- Lowest frame member of a home cross trainer. It ties the rear foot, the crank post, the flywheel supports and the main tube together.
- Datum: floor, centre line and rear foot axis (33 mm above the floor). Distances run forward from that axis.
- Rear: joins a curved steel plate of 28 mm outer radius about the foot axis.
- Crank post: upright box, 50 mm long and 25 mm wide, centred at 168 mm. It may reach down to 34 mm above the floor.
- Main tube: 50 mm round, level from 382 to 492 mm, axis 69 mm above the floor.
- Flywheel supports: two upright 3 mm plates with inner faces 43 mm either side of centre. Their feet stand 60 mm above the floor, between 330 and 434 mm.
- Load: the post rocks sideways with 76 N m, reversed at every stride, and at worst with 104 N m.
- Room: the opening in the cover is 102 mm wide and ends at 490 mm.
- Indoors, with sweat. 30,000 a year.

The reversing moment at the post decides this part. On one thin wall it would bend that wall at every stride, so the post goes through a 50.5 x 25.5 mm window in both walls and can be welded above and below. The walls' middles are 16 mm apart, so the worst 104 N m becomes a pair of 6.5 kN forces in their planes.

I use S235 box tube, 100 x 20 x 4 mm. It welds well, and its width carries the two plates, which measure 92 mm over their outer faces.

The main tube lies in a notch 46.8 mm wide, cut only in the top wall and open at the front. It rests on the inside of the bottom wall and nearly touches the notch's edges, which closes the gap for the weld.

A 56 mm hole saw shapes the rear end to the curved plate. The nose is mitred at 45 degrees. The tube is sawn, milled, and powder coated after welding.

The model, in CadQuery:

```python
"""Base. x runs forward from the rear foot axis; z = 0 is the tube's mid-height, 50 mm above the floor."""

import cadquery as cq

TUBE = 50
PLATE = 3
REAR_CAP = 66
BASE_W, BASE_H, BASE_WALL, BASE_Z, BASE_FROM, BASE_TO = 100, 20, 4, 50, 12, 478  # mostly under the cover
NOTCH_W, NOTCH_FROM, NOTCH_R = 46.8, 358, 9  # the main tube lies in this notch
POST_L, POST_W, POST_WALL = 50, 25, 4
POST_PLAY = 0.5
CRANK_AT = cq.Vector(168, 0, 272)

POST_WINDOW = (POST_L + POST_PLAY, POST_W + POST_PLAY, POST_WALL + 1 + POST_PLAY / 2)
POST_WINDOW_X = CRANK_AT.x + POST_PLAY / 2  # the window's rear edge locates the post


def box_tube(plane, w, h, wall, length):
    outer = plane.rect(w, h).extrude(length).edges("|X").fillet(wall + 1)
    inner = plane.rect(w - 2 * wall, h - 2 * wall).extrude(length).edges("|X").fillet(1)
    return outer.cut(inner)


tube = box_tube(cq.Workplane("YZ", origin=(BASE_FROM, 0, 0)), BASE_W, BASE_H, BASE_WALL, BASE_TO + BASE_H)

mitre = (
    cq.Workplane("XZ")
    .polyline([
        (BASE_TO - BASE_H, -BASE_H),
        (BASE_TO + BASE_H, BASE_H),
        (BASE_TO + 2 * BASE_H, BASE_H),
        (BASE_TO + 2 * BASE_H, -BASE_H),
    ])
    .close()
    .extrude(BASE_W, both=True)
)

notch = (
    cq.Workplane("XY", origin=(NOTCH_FROM + BASE_TO / 2, 0, 0))
    .rect(BASE_TO, NOTCH_W)
    .extrude(BASE_H)
    .edges("|Z")
    .fillet(NOTCH_R)
)

window_l, window_w, window_r = POST_WINDOW
post_window = (
    cq.Workplane("XY", origin=(POST_WINDOW_X, 0, 0))
    .box(window_l, window_w, 2 * BASE_H)
    .edges("|Z")
    .fillet(window_r)
)

rear_hole = (
    cq.Workplane("XZ", origin=(0, 0, REAR_CAP / 2 - BASE_Z))
    .circle(TUBE / 2 + PLATE)
    .extrude(BASE_W / 2 + 2, both=True)
)

result = tube.cut(mitre).cut(notch).cut(post_window).cut(rear_hole)
```
